On a sextant, whole degrees are read where a fine line meets the marks of the arc, and this piece carries that line. It is fixed on top of the moving arm, at the outer edge of a window 27 mm wide, by two M1.6 threads 6.6 mm apart and 3.8 mm outside the edge. The scale lies 4.4 mm below the arm's top. Its degree marks, 0.2 mm wide, end 5.5 mm inside the window's edge, and the line should come down close to those ends without touching the scale. It carries no load beyond a wiping cloth; the air is salty, and 300 are made a year.

The line must sit near the scale, or the reading shifts with the eye. A strip screwed flat to the arm and bent down through the window does this in one piece.

I use 0.8 mm brass, 12 mm wide, so 7.5 mm of window stays open on each side. The tongue dips 35 degrees and is 6 mm long after the bend. Its tip reaches the ends of the marks and stops 0.8 mm above the scale, clear of it as the arm swings.

The line is 0.2 mm wide, to match the marks, 0.3 mm deep, and runs 5 mm back from the tip. It is engraved while the strip is flat; cutting and bending follow. The flat is 6.5 mm long, with 1.8 mm holes that stay 2.9 mm clear of the bend. Clear lacquer keeps the brass bright against the dark arm.

CAD program (CadQuery, mm):

```python
"""Index piece. A tongue that dips through the window, with the line that the arc is read by."""

import math

import cadquery as cq

CLEAR = {1.6: 1.8, 2.5: 2.9, 3: 3.4, 4: 4.5}  # clearance holes
TICK_W = 0.2
TICK_DEPTH = 0.3
INDEX_W, INDEX_T, INDEX_FLAT, INDEX_TONGUE, INDEX_DIP = 12, 0.8, 6.5, 6, 35
INDEX_SCREWS = [(-3.3, -3.8), (3.3, -3.8)]

dip_sin = math.sin(math.radians(INDEX_DIP))
dip_cos = math.cos(math.radians(INDEX_DIP))
root = cq.Plane(origin=(0, 0, -INDEX_T), xDir=(1, 0, 0), normal=(0, dip_sin, dip_cos))


def tongue_point(along, height):
    """A point (y, z) of the side view, along the tongue and above the root."""
    return (
        along * dip_cos + height * dip_sin,
        -INDEX_T - along * dip_sin + height * dip_cos,
    )


piece = (
    cq.Workplane("YZ")
    .moveTo(-INDEX_FLAT, 0)
    .lineTo(0, 0)
    .tangentArcPoint(tongue_point(0, INDEX_T), relative=False)
    .lineTo(*tongue_point(INDEX_TONGUE, INDEX_T))
    .lineTo(*tongue_point(INDEX_TONGUE, 2 * INDEX_T))
    .lineTo(*tongue_point(0, 2 * INDEX_T))
    .tangentArcPoint((0, INDEX_T), relative=False)
    .lineTo(-INDEX_FLAT, INDEX_T)
    .close()
    .extrude(INDEX_W / 2, both=True)
)
piece = (
    piece.copyWorkplane(cq.Workplane("XY", origin=(0, 0, INDEX_T)))
    .pushPoints(INDEX_SCREWS)
    .hole(CLEAR[1.6])
)
tick = (
    cq.Workplane(root)
    .workplane(offset=2 * INDEX_T)
    .center(0, (INDEX_TONGUE + 1) / 2)
    .rect(TICK_W, INDEX_TONGUE - 1)
    .extrude(-TICK_DEPTH)
)

result = piece.cut(tick)
```
